The lowest plate of a small racing quadcopter ties nose, centre and tail together under a 4 mm frame plate that ends at y = ±47 mm between its arms. 2,000 a year.

Positions in mm from the centre, nose toward -y:
- M3 screws from below: (±30.5, ±29), (±21.5, ±42.5), (±15.25, ±15.25), nose posts (±13.5, -74.5), tail standoffs (±18.5, 64.5).
- Camera bracket: M2 screws at (±9, -57.5).
- Two upright side plates, 1.5 mm thick, each with two tabs 6 mm long and 1.4 mm deep, centred at (±24.25, ±12.5). They must not shift.
- A 26 mm wide video transmitter at (0, 58.5), held by a 2.5 x 1 mm cable tie.
- Cooling air must reach a 22 mm round window in the frame plate at the centre.
- The nose posts together carry 3.7 N.
- The frame plate's underside is 10 mm above rough, wet ground.

The plate has to reach from the nose posts to the tail standoffs, yet stay thin above the ground. I rout it from 1.5 mm phenolic laminate, which doesn't conduct and takes any outline without tooling.

The nose is the loaded end. It overhangs the frame plate by 27.5 mm, so 3.7 N gives 102 N mm. Over a width of 48 mm that is about 6 MPa, far below what the laminate bears. The outline widens round the outer screws and narrows between them.

M3 screws get 3.2 mm holes and M2 screws 2.2 mm. The tab slots are 7 x 1.7 mm with round ends; a tab's corners bear in those ends with about 0.05 mm to spare, so the side plates can't slide. Two 5 x 2 mm slots at x = ±14 pass the cable tie close beside the transmitter. Three 24 x 4 mm slots lie under the round window, and the bars between them keep larger stones out.

The model, in FreeCAD:

```python
"""Belly plate."""

import math
import FreeCAD as App
import Part
from FreeCAD import Vector

SIDES = (1, -1)
M2_HOLE, M3_HOLE = 2.2, 3.2
PLATE_T = 1.5
NOSE_POST_AT = (13.5, -74.5)
OUTER_STANDOFF_AT = (30.5, 29)
INNER_STANDOFF_AT = (21.5, 42.5)
TAIL_STANDOFF_AT = (18.5, 64.5)
STACK_PITCH = 30.5  # the standard pattern of flight controllers
BELLY_OUTLINE = [(0, -81, 8), (8, -78.5, 8), (17, -78.5, 4), (22, -49, 6), (36.5, -33, 6), (36.5, -24, 4), (28.5, -20.5, 3),
                 (28.5, 20.5, 3), (36.5, 24, 4), (36.5, 33, 6), (26, 46, 10), (22, 69, 4), (0, 72, 30)]
BELLY_VENTS, BELLY_VENT = (-9, 0, 9), (24, 4)
SIDE_X = 23.5
TAB_Y = 12.5
TAB_SLOT = (7, 1.7)
CAMERA_Y = -57.5
BRACKET_SCREW_X = 9
VTX_AT = (0, 58.5)
VTX_L = 26
TIE_SLOT = (5, 2)


def pair(at):
    return [(side * at[0], at[1]) for side in SIDES]


def four(at):
    return [(side * at[0], end * at[1]) for end in (-1, 1) for side in SIDES]


def both_sides(half):
    """The corners of an outline that is symmetric about the y axis."""
    return half + [(-x, *rest) for x, *rest in reversed(half) if x]


def corner_arc(before, corner, after):
    """Start, middle and end of the arc that rounds a corner (x, y, radius)."""
    tip, radius = Vector(*corner[:2]), corner[2]
    back, on = ((Vector(*other[:2]) - tip).normalize() for other in (before, after))
    half = back.getAngle(on) / 2
    reach = radius / math.tan(half)
    return tip + back * reach, tip + (back + on).normalize() * (radius / math.sin(half) - radius), tip + on * reach


def rounded(corners):
    """A polygon with its own radius at each corner."""
    arcs = [corner_arc(*three) for three in zip(corners[-1:] + corners, corners, corners[1:] + corners[:1])]
    edges = []
    for (start, middle, end), (following, _, _) in zip(arcs, arcs[1:] + arcs[:1]):
        edges.append(Part.Arc(start, middle, end).toShape())
        edges.append(Part.LineSegment(end, following).toShape())
    return Part.Face(Part.Wire(edges))


def slot(at, size, rotation=0):
    """A cutter for a slot of the given overall length and width."""
    length, width = size
    r = width / 2
    x = length / 2 - r
    face = Part.Face(Part.Wire([
        Part.LineSegment(Vector(-x, -r, 0), Vector(x, -r, 0)).toShape(),
        Part.Arc(Vector(x, -r, 0), Vector(x + r, 0, 0), Vector(x, r, 0)).toShape(),
        Part.LineSegment(Vector(x, r, 0), Vector(-x, r, 0)).toShape(),
        Part.Arc(Vector(-x, r, 0), Vector(-x - r, 0, 0), Vector(-x, -r, 0)).toShape(),
    ]))
    face.Placement = App.Placement(Vector(*at), App.Rotation(Vector(0, 0, 1), rotation))
    return face.extrude(Vector(0, 0, PLATE_T))


def hole(at, diameter):
    return Part.makeCylinder(diameter / 2, PLATE_T, Vector(*at))


STANDOFFS = four(OUTER_STANDOFF_AT) + four(INNER_STANDOFF_AT)
STACK = four((STACK_PITCH / 2, STACK_PITCH / 2))
TAB_SLOTS = four((SIDE_X + PLATE_T / 2, TAB_Y))
BRACKET_SCREWS = pair((BRACKET_SCREW_X, CAMERA_Y))
TIE_SLOTS = pair(((VTX_L + TIE_SLOT[1]) / 2, VTX_AT[1]))

outline = rounded(both_sides(BELLY_OUTLINE))
plate = outline.extrude(Vector(0, 0, PLATE_T))

cutters = [slot(at, TAB_SLOT, rotation=90) for at in TAB_SLOTS]
cutters += [slot(at, TIE_SLOT, rotation=90) for at in TIE_SLOTS]
cutters += [slot((0, y), BELLY_VENT) for y in BELLY_VENTS]
cutters += [hole(at, M3_HOLE) for at in STANDOFFS + STACK + pair(NOSE_POST_AT) + pair(TAIL_STANDOFF_AT)]
cutters += [hole(at, M2_HOLE) for at in BRACKET_SCREWS]

result = plate.cut(cutters)
Part.show(result)
```
